- Guides a robot arm's cable harness over the top edge of its mounting plate. Two a year.
- Datum: middle of the top edge, on the plate's front face.
- Two 4.5 mm holes in the 5 mm plate lie 32 mm to each side and 10.5 mm below the edge; screws come from behind.
- The harness crosses the edge square to the plate, its centre 6.5 mm above the edge. It is 8 mm thick when tied; its single leads are up to 3.6 mm and have their plugs on already.
- A cable tie, 3.6 mm wide and 1.2 mm thick, sits on the harness at each side of the guide and takes the pull.
- A cable bush, 15 mm across, is centred 64 mm to one side at the height of the holes.
- Load: a tug of 30 N along the harness. Dry room.

The plugs are on before the harness is laid, so a closed hole won't do. The eye has a 9 mm bore for the 8 mm bundle and a 4 mm mouth on top. Leads of 3.6 mm drop in one by one; once tied, the bundle can't come out.

At two a year I print it in PETG, standing on the face that meets the plate, so the eye's ring lies flat in the layers. Two 5 mm holes, 9 mm deep, take heat-set M4 inserts from that face.

The body is 100 x 25 x 20 mm and ends 6.5 mm short of the bush. The eye is only 6 mm long, and in front of it a notch 22 mm wide makes room for the tie. Without the notch the tie would foul the body: it reaches 5.2 mm from the harness centre, and the body's top is only 4.5 mm below it.

The part in CadQuery (millimetres):

```python
"""Harness block.

The origin is the middle of the body on the plate's front face, 10.5 below the brief's datum; Y points up, and Z away from the plate.
"""

import cadquery as cq

BLOCK_L = 100
BLOCK_H = 25
BLOCK_T = 20
BLOCK_NOTCH = 22
BLOCK_SCREW = 32
EYE_D, EYE_WALL, EYE_L, EYE_MOUTH = 9, 1.6, 6, 4  # eye for the harness: single leads pass its mouth, a tied bundle doesn't

BLOCK_HOLES = [(side * BLOCK_SCREW, 0) for side in (1, -1)]

notch = cq.Workplane("XY", origin=(0, 0, EYE_L)).box(BLOCK_NOTCH, BLOCK_H, BLOCK_T, centered=(True, True, False))

eye_plane = cq.Workplane("XY", origin=(0, (BLOCK_H + EYE_D) / 2, 0))
mouth = eye_plane.box(EYE_MOUTH, EYE_D, EYE_L, centered=(True, False, False))
eye = eye_plane.circle(EYE_D / 2 + EYE_WALL).circle(EYE_D / 2).extrude(EYE_L).cut(mouth)

result = (
    cq.Workplane("XY")
    .box(BLOCK_L, BLOCK_H, BLOCK_T, centered=(True, True, False))
    .faces(">Z")
    .edges()
    .chamfer(1.5)
    .cut(notch)
    .union(eye)
    .faces("<Z")
    .workplane(origin=(0, 0, 0))
    .pushPoints(BLOCK_HOLES)
    .hole(5, 9)  # heat-set inserts M4
)
```
